A hold-back bracket sits on top of a launcher rail. At one of its two fixing points crews clamp it by hand, without a spanner, and this handle does the tightening. Measured from the rail's top face on the handle's axis, the bracket's base is 3 mm thick above, the rail's wall 3 mm below, and under that lies a loose steel plate, 12 mm thick, with an M10 thread; bracket and wall have 11 mm holes. An M12 bolt 55 mm behind shares the bracket's pull of 1.2 kN along the rail, and its head stands 13 mm high. The bracket's upright ears begin 115 mm ahead, and the handle must turn full circle past them. A gloved hand pushes with about 100 N. One per launcher, 40 a year, used outdoors.

One piece of 10 mm mild steel rod does for screw, stem and grip: thread one end, bend it once, paint it black.

The thread is 34 mm long. It passes through the plate with 2 mm to spare, then wall and bracket, and still takes an M10 lock nut. Once the thread's end jams in it, the nut is the shoulder that presses on the bracket.

The stem rises to 46 mm and bends by 85° on a 15 mm radius into a 90 mm grip, so fingers have over 40 mm above the bolt's head. The tip reaches 104 mm from the axis and passes the ears by at least 11 mm.

At mid-grip, 100 N × 59 mm gives 5.9 N m, or about 3 kN of clamping with a nut factor of 0.2. The weakest section is the thread's root above the nut. Bending and twist together stress it with about 135 MPa, against 235 at yield.

The model, in build123d:

```python
"""Clamp handle."""

import math
from build123d import *

RAIL_ROOF = 3
NUT_PLATE = (40, 100, 12)
HANDLE_D, HANDLE_RISE, HANDLE_L, HANDLE_R = 10, 46, 90, 15


def wire(d, start, heading, toward, moves):
    """Round stock bent in one plane. moves: a length to feed, or (angle, radius), positive to the side toward."""
    at, way, normal = Vector(start), Vector(heading), Vector(heading).cross(Vector(toward))
    edges = []
    for move in moves:
        if isinstance(move, tuple):
            angle, r = move
            pivot = Axis(at + normal.cross(way) * math.copysign(r, angle), normal)
            arm, spin = at - pivot.position, Axis((0, 0, 0), normal)
            edges.append(Edge.make_three_point_arc(at, *(pivot.position + arm.rotate(spin, angle * k) for k in (0.5, 1))))
            way = way.rotate(spin, angle)
        else:
            edges.append(Edge.make_line(at, at + way * move))
        at = edges[-1] @ 1
    with BuildPart() as bent:
        with BuildSketch(Plane(origin=start, z_dir=heading)):
            Circle(d / 2)
        sweep(path=Wire(edges))
    return bent.part


HANDLE_PATH = (HANDLE_D, (0, 0, -RAIL_ROOF - NUT_PLATE[2] - 2), (0, 0, 1), (0, 1, 0), [HANDLE_RISE + RAIL_ROOF + NUT_PLATE[2] + 2, (85, HANDLE_R), HANDLE_L])

result = wire(*HANDLE_PATH)
```
